- Takes compressed air from a tube fitting, round a right angle, into a valve housing. The plastic block around it must see no air.
- Datum: where the two air axes cross; z up to the fitting, y toward the valve housing.
- Fitting: M5, thread 4 long, 9.8 mm body with a 6.5 x 1 sealing ring, seated at z 7.8.
- Valve housing: 8 mm bore from y 14 to 20, then a 3 mm air hole. The block's printed length may vary by some tenths.
- A cover plate rests at z 7.8; its M2.5 screw at (3.9, 7.6) reaches 3.5 deep.
- Room in the block: x -5.3 to 6.7, y from -5.2, z from -5.3. A 3.5 mm threaded insert stands at (4.7, -7).
- 7 bar. 300 a year.

Since the printed length varies, a face seal toward the valve housing would be squeezed unevenly. I use a 7.94 mm spigot with a radial O-ring instead: it can sit a few tenths deeper or shallower and seals the same. It ends 0.5 mm short of the bore's floor.

At 7 bar the spigot is pushed out with 0.7 x 50 = 35 N. The plate's M2.5 screw, with 3.5 mm of thread engaged, is enough to hold the elbow.

Two drillings meet inside: the M5 tap drilling from above and a 3 mm one along the spigot. Under the O-ring groove 1.3 mm of wall remains. The top is flat, so the fitting's ring seals directly on the metal.

The front corner beside the insert is rounded to 6.4 mm. Left square, it would come within 0.4 mm of the insert.

6061 bar is milled in three set-ups and anodised with the threads masked.

CAD program (FreeCAD, mm):

```python
"""Inlet elbow. Drawn in the block's coordinates: the brief's datum, where the air axes cross, lies at (12.5, -63, 2.2)."""

from math import radians, sqrt, tan
import FreeCAD as App
import Part
from FreeCAD import Vector

DOWN = Vector(0, 0, -1)
FRONT = Vector(0, -1, 0)
BACK = Vector(0, 1, 0)
G18 = 9.73  # G1/8 pipe thread, ISO 228
PITCH = {2: 0.4, 2.5: 0.45, 3: 0.5, 4: 0.7, 5: 0.8, 6: 1.0, G18: 0.907}
TAP_DRILL = {2.5: 2.05, 3: 2.5, 4: 3.3, 5: 4.2, 6: 5.0, G18: 8.8}
DRILL_POINT = 140
LEAD = 0.3
AIR_D = 3
RING_GLAND = 1.2
RING_GROOVE = 1.9
TOP_Z = 55
ADAPTER_H = 16
MODULE_Z = TOP_Z + ADAPTER_H
AIR_X = 12.5
SUPPLY_Z = 20
INLET_D = 8
BLOCK_Z = 88.8
BLOCK_H = 25
PANEL_T = 2.5
PANEL_SCREW_X = 17.2
PANEL_SCREW_YS = (-70, -55.4)
PANEL_SEAT = BLOCK_H / 2 - PANEL_T
ROW_Y = -63
ELBOW_XS, ELBOW_YS, ELBOW_WALL, ELBOW_R = (7.5, 18.9), (-67.9, -52.5), 5, 1
ELBOW_Z = MODULE_Z + SUPPLY_Z - BLOCK_Z
ELBOW_SCREW_X, ELBOW_THREAD, ELBOW_PORT, ELBOW_DRILL = 16.4, 4.5, 5.4, 9.5
SPIGOT_END_Y, SPIGOT_SEAL_Y, SPIGOT_PLAY = -43.5, -45.6, 0.06  # its seal is radial, so the printed block's length doesn't matter


def panel_spots(z, top=False):
    """The screws of a plate; the supply plate's last one goes into the elbow."""
    return [Vector(s * x, y, z) for x, y in zip((PANEL_SCREW_X, ELBOW_SCREW_X if top else PANEL_SCREW_X), PANEL_SCREW_YS) for s in (-1, 1)]


def bore(piece, spots, way, d, depth, point=False):
    """Cuts flat-bottomed holes from the piece."""
    for spot in spots:
        piece = piece.cut(Part.makeCylinder(d / 2, depth, spot, way))
        if point:
            piece = piece.cut(Part.makeCone(d / 2, 0, d / 2 / tan(radians(DRILL_POINT / 2)), spot + way * depth, way))
    return piece


def drill(piece, spots, way, d, depth):
    return bore(piece, spots, way, d, depth, point=True)


def drilled_depth(d, thread):
    """A tap drill goes two pitches past the thread."""
    return thread + 2 * PITCH[d]


def tap(piece, spots, way, d, thread):
    piece = drill(piece, spots, way, TAP_DRILL[d], drilled_depth(d, thread))
    return bore(piece, spots, way, d, thread)


def elbow_outline(z):
    """Its front right corner is rounded about the fitting, to clear an insert of the block."""
    (x0, x1), (y0, y1) = ELBOW_XS, ELBOW_YS
    r0, r1 = ELBOW_R, ELBOW_XS[1] - AIR_X
    k = 1 - sqrt(0.5)
    left_end, right_start = Vector(x0 + r0, y0, z), Vector(x1 - r1, y0, z)
    right_end, left_start = Vector(x1, y0 + r1, z), Vector(x0, y0 + r0, z)
    rear_right, rear_left = Vector(x1, y1, z), Vector(x0, y1, z)
    return Part.Face(Part.Wire([
        Part.LineSegment(left_end, right_start).toShape(),
        Part.Arc(right_start, Vector(x1 - k * r1, y0 + k * r1, z), right_end).toShape(),
        Part.LineSegment(right_end, rear_right).toShape(),
        Part.LineSegment(rear_right, rear_left).toShape(),
        Part.LineSegment(rear_left, left_start).toShape(),
        Part.Arc(left_start, Vector(x0 + k * r0, y0 + k * r0, z), left_end).toShape(),
    ]))


r, length = (INLET_D - SPIGOT_PLAY) / 2, SPIGOT_END_Y - ELBOW_YS[1]
elbow = elbow_outline(ELBOW_Z - ELBOW_WALL).extrude(Vector(0, 0, PANEL_SEAT - ELBOW_Z + ELBOW_WALL))
elbow = elbow.fuse(Part.makeCylinder(r, length, Vector(AIR_X, ELBOW_YS[1], ELBOW_Z), BACK)).removeSplitter()
elbow = elbow.makeChamfer(LEAD, [e for e in elbow.Edges if abs(e.CenterOfMass.y - SPIGOT_END_Y) < 1e-4])

groove_start = Vector(AIR_X, SPIGOT_SEAL_Y - RING_GROOVE / 2, ELBOW_Z)
groove = Part.makeCylinder(INLET_D / 2, RING_GROOVE, groove_start, BACK)
groove = groove.cut(Part.makeCylinder(INLET_D / 2 - RING_GLAND, RING_GROOVE, groove_start, BACK))
elbow = elbow.cut(groove)

elbow = drill(elbow, [Vector(AIR_X, ROW_Y, PANEL_SEAT)], DOWN, TAP_DRILL[5], ELBOW_DRILL)
elbow = bore(elbow, [Vector(AIR_X, ROW_Y, PANEL_SEAT)], DOWN, 5, ELBOW_PORT)
elbow = drill(elbow, [Vector(AIR_X, SPIGOT_END_Y, ELBOW_Z)], FRONT, AIR_D, SPIGOT_END_Y - ROW_Y)
elbow = tap(elbow, panel_spots(PANEL_SEAT, top=True)[-1:], DOWN, 2.5, ELBOW_THREAD)

result = elbow
Part.show(result)
```
